Leads from a motor's winding pass through a window in a cast aluminium web and must not chafe on its edge. The web is 4 mm thick. The window is a curved slot about the motor's axis, with its centre line at radius 74.5 mm from 66° to 106°; it is 8 mm wide at the front and narrows to 7.3 mm at the rear. Three leads of 2.6 mm pass at radius 75.5 mm, at 66.5°, 75° and 83.5°, and a 3.4 mm sleeve at 105°. Behind the web there is room only between radii 67.5 and 79 mm, and a brake magnet lies 2 mm behind it. The web reaches about 100 °C. The grommet is pushed in by hand from the rear, 3,000 times a year.

Silicone stands the heat and is soft enough to be squeezed through the window's narrow side. The body follows the window's own taper but is 0.1 mm larger all round. Once through, its 8.2 mm front is wider than the 7.3 mm rear opening and acts as a barb, so it needs no glue.

A lip 1.5 mm thick stops it from going through and stays 0.5 mm clear of the magnet. There is hardly any room outward, so the lip is shifted toward the axis: it covers 1.7 mm of web on the inside and only about 0.3 mm on the outside.

The four holes are the size of the leads and the sleeve, which keeps them apart and still. The mould parts under the lip, and the soft part is pulled off over its slight barb.

CAD program (OpenSCAD, mm):

```openscad
/*
Lead grommet.

Z runs along the motor's axis, toward the rear. The web is part of the motor's rear shield, and its front lies at Z = 10.
*/

$fn = 96;
ARC_FN = 360;  // for the long arcs about the motor's axis
eps = 0.01;

SHIELD_WEB_Z = 10;
SHIELD_WEB_T = 4;
WINDOW_R = 74.5;
WINDOW_W = 8;
WINDOW_FROM = 66;
WINDOW_ARC = 40;
WINDOW_DRAFT = 5;
GROMMET_GRIP = 0.1;
GROMMET_LIP = 1.4;
GROMMET_LIP_T = 1.5;
LEAD_R = 75.5;
LEAD_D = 2.6;
LEAD_ANGLES = [66.5, 75, 83.5];
SENSOR_ANGLE = 105;
SENSOR_SLEEVE_D = 3.4;

module polar(radius, angle) {
    rotate(angle) translate([radius, 0, 0]) children();
}

// A slot with round ends along an arc, w1 wide at its bottom and w2 at its top.
module slot_arc(radius, from, arc, w1, w2, h) {
    rotate(from)
        rotate_extrude(angle = arc, $fn = ARC_FN)
            translate([radius, 0])
                polygon([[-w1 / 2, 0], [w1 / 2, 0], [w2 / 2, h], [-w2 / 2, h]]);
    for (a = [from, from + arc])
        polar(radius, a) cylinder(h = h, r1 = w1 / 2, r2 = w2 / 2);
}

// The window in the web, wider at its front by its draft.
module lead_window(grow = 0) {
    w = WINDOW_W + 2 * grow;
    translate([0, 0, SHIELD_WEB_Z])
        slot_arc(WINDOW_R, WINDOW_FROM, WINDOW_ARC,
                 w, w - 2 * SHIELD_WEB_T * tan(WINDOW_DRAFT), SHIELD_WEB_T);
}

module hole(d) {
    translate([0, 0, SHIELD_WEB_Z - eps])
        cylinder(h = SHIELD_WEB_T + GROMMET_LIP_T + 2 * eps, d = d);
}

module grommet() {
    difference() {
        union() {
            lead_window(GROMMET_GRIP);
            // its lip lies inward, away from the shield's wall
            translate([0, 0, SHIELD_WEB_Z + SHIELD_WEB_T])
                slot_arc(WINDOW_R - GROMMET_LIP / 2, WINDOW_FROM - 1, WINDOW_ARC + 2,
                         WINDOW_W + GROMMET_LIP, WINDOW_W + GROMMET_LIP, GROMMET_LIP_T);
        }
        for (a = LEAD_ANGLES)
            polar(LEAD_R, a) hole(LEAD_D);
        polar(LEAD_R, SENSOR_ANGLE) hole(SENSOR_SLEEVE_D);
    }
}

grommet();
```
